Each folding arm of a spraying drone is held open by a small hooked lever, and two identical pins serve it: one is the lever's pivot, the other the bar that its hook catches. Both sit in 4 mm holes through a pair of lugs, 17 mm over their outer faces with a 10.2 mm slot between, and the lever fills 10 mm of that slot. At the bar, a flat surface runs 4.5 mm below the hole's axis on both sides. In a hard landing the lever pulls with 170 N across the middle. Dealers must be able to change a worn lever with hand tools. Rain and farm chemicals reach the pins, and 1,200 are used a year.

A headed pin with a snap-on clip comes out with a screwdriver and needs no thread. It is turned from 303 stainless, which cuts cleanly and stands the wet.

The shank is 3.95 mm, an easy fit in the 4 mm holes. With 170 N spread over the lever's 10 mm and carried by the two lugs, the bending moment is about 0.37 N m, which gives 60 MPa.

The head is 6.5 mm across and 1.5 mm high, so it clears the flat surface by 1.25 mm. The clip's groove is cut to 3.2 mm and starts 17.1 mm under the head, 0.1 mm beyond the lugs, so the pin can turn without being squeezed. Another 1 mm of full shank behind the groove backs up the clip. The tip is bevelled 0.5 mm to find the second lug.

The part in CadQuery (millimetres):

```python
"""Latch pin."""

import cadquery as cq

CLIP = {4: (3.2, 7, 0.6)}  # DIN 6799 by shaft: groove, outside, thickness
LEAD_IN = 0.5
SLIP = 0.05
LATCH_PIN_D = 4
LUGS_W = 17
SIDE_PLAY, PIN_HEAD, PIN_RIM, PIN_TIP = 0.1, 1.5, 1.25, 1.5


def make_pin(d, grip):
    """A headed pin with a groove for its clip; the head bears at z = 0."""
    (groove, _, t), r, head, neck, c = CLIP[d], (d - SLIP) / 2, d / 2 + PIN_RIM, grip + SIDE_PLAY, LEAD_IN
    land = neck + t + SIDE_PLAY
    return (
        cq.Workplane("XZ")
        .polyline([
            (0, PIN_HEAD), (head - c, PIN_HEAD), (head, PIN_HEAD - c), (head, 0),
            (r, 0), (r, -neck), (groove / 2, -neck), (groove / 2, -land),
            (r, -land), (r, c - land - PIN_TIP), (r - c, -land - PIN_TIP), (0, -land - PIN_TIP),
        ])
        .close()
        .revolve(360, (0, 0), (0, 1))
    )


result = make_pin(LATCH_PIN_D, LUGS_W)
```
